- Sets the height of a worm under its wheel in a camera head, once, at assembly. The backlash wanted is 0.04 mm; the teeth have a 20° pressure angle.
- It lies between the floor of the head's housing and the frame that carries the worm. The nominal gap is 0.5 mm, and the fitter must be able to reduce it in fine steps.
- Datum: the head's pan axis; x right, y rear, mm.
- Frame's underside: x ±50, y −41 to 28, with an opening 49 × 44, corners R9, centred on the datum. Gears stand in that opening.
- M4 screws: (±44,±12), (−36,−35), (39.5,−35).
- Dowels, 5 mm: (±44,0).
- The frame must stay flat and firmly clamped. Indoors, no oil.
- 100 a year.

A fitter with a box of loose shims would have to measure, choose and stack. I use laminated stainless stock instead: 0.8 mm thick, in leaves of 0.025 mm that peel off. Taking one away lowers the worm and adds 2 × 0.025 × tan 20° = 0.018 mm of backlash, less than half of the 0.04 wanted. Stock of 0.5 mm, the nominal gap, would work one way only: with every part to size, its full thickness already gives the 0.04 wanted, and a worm that comes out 0.1 mm low has 0.04 + 2 × 0.1 × tan 20° = 0.11 mm, which no peeling takes back. The 0.8 mm stock has 12 leaves over the nominal gap, enough for a worm up to 0.3 mm low. The fitter can't start with that full thickness: with every part to size the worm would sit 0.3 mm high, and the teeth jam after 0.04 / (2 × tan 20°) = 0.055 mm. Instead, the frame is first screwed down without the shim and the backlash measured at the wheel's teeth, 0.04 + 2 × 0.5 × tan 20° = 0.40 mm with every part to size. Wheel and frame then come out again, and the shim is peeled to (measured backlash − 0.04) / (2 × tan 20°), here 0.5 mm.

The shim covers the frame's whole underside, 100 × 69 mm, with the same 49 × 44 opening. The frame is then supported under every screw and can't bend as it is clamped. The six screw holes are 4.5 mm and the two dowel holes 5.5 mm, so the shim locates nothing and leaves that to the dowels. The outer corners have 2 mm radii, which make it easier to handle. The outline and holes are milled with the stock clamped between two plates, which suits 100 a year and needs no punch. A laser would weld the leaves together along every edge, and they would no longer peel.

CAD program (FreeCAD, mm):

```python
"""Frame shim."""

import math
import FreeCAD as App
import Part
from FreeCAD import Vector

UP = Vector(0, 0, 1)
SIDES = (1, -1)
CLEAR = {2: 2.4, 3: 3.4, 4: 4.5, 5: 5.5, 6: 6.6, 8: 9}  # ISO 273 medium
DOWEL = 5
MODULE = 0.8
TEETH = 50
WORM_D = 14
TILT_WORM_X = 30.5
FRAME_HALF = 50
FRAME_WALLS = (-29, -22, 22, 28)
FRAME_TOE = 12
FRAME_SCREW = (44, 12)
FRAME_WINDOW = 49
SHIM_T = 0.5  # as fitted, with every part to size
SHIM_SPARE = 0.3  # 12 leaves more, for a worm that comes out low
FRAME_DOWEL_X = 44
CENTRES = (MODULE * TEETH + WORM_D) / 2
WORM_XS = (-CENTRES, TILT_WORM_X)


def pair(x, y, z):
    return [Vector(s * x, y, z) for s in SIDES]


def corners(x, y):
    return [(s * x, t * y) for t in SIDES for s in SIDES]


FRAME_SCREWS = corners(*FRAME_SCREW) + [(x + math.copysign(9, x), FRAME_WALLS[0] - FRAME_TOE / 2) for x in WORM_XS]  # one ahead of each bearing wall takes its worm's thrust


def holes(points, out, d, depth):
    return [Part.makeCylinder(d / 2, depth, p, -out) for p in points]


def slab(x, y, z):
    """A block between two values on each axis."""
    return Part.makeBox(abs(x[1] - x[0]), abs(y[1] - y[0]), abs(z[1] - z[0]), Vector(min(x), min(y), min(z)))


def rounded(block, r):
    """The block with its upright edges rounded."""
    upright = [e for e in block.Edges if abs(e.tangentAt(e.FirstParameter).z) > 0.99]
    return block.makeFillet(r, upright)


def make_frame_shim():
    """Laminated shim stock, 0.025 a leaf, peeled to give the tilt worm its backlash; it is drawn unpeeled."""
    (a, b, c, d), t = FRAME_WALLS, SHIM_T + SHIM_SPARE
    shim = rounded(slab((-FRAME_HALF, FRAME_HALF), (a - FRAME_TOE, d), (0, t)), 2)
    window = rounded(slab((-FRAME_WINDOW / 2, FRAME_WINDOW / 2), (b, c), (0, t)), 9)
    screws = holes([Vector(x, y, t) for x, y in FRAME_SCREWS], UP, CLEAR[4], t)
    dowels = holes(pair(FRAME_DOWEL_X, 0, t), UP, CLEAR[DOWEL], t)
    return shim.cut([window] + screws + dowels)


result = make_frame_shim()
Part.show(result)
```
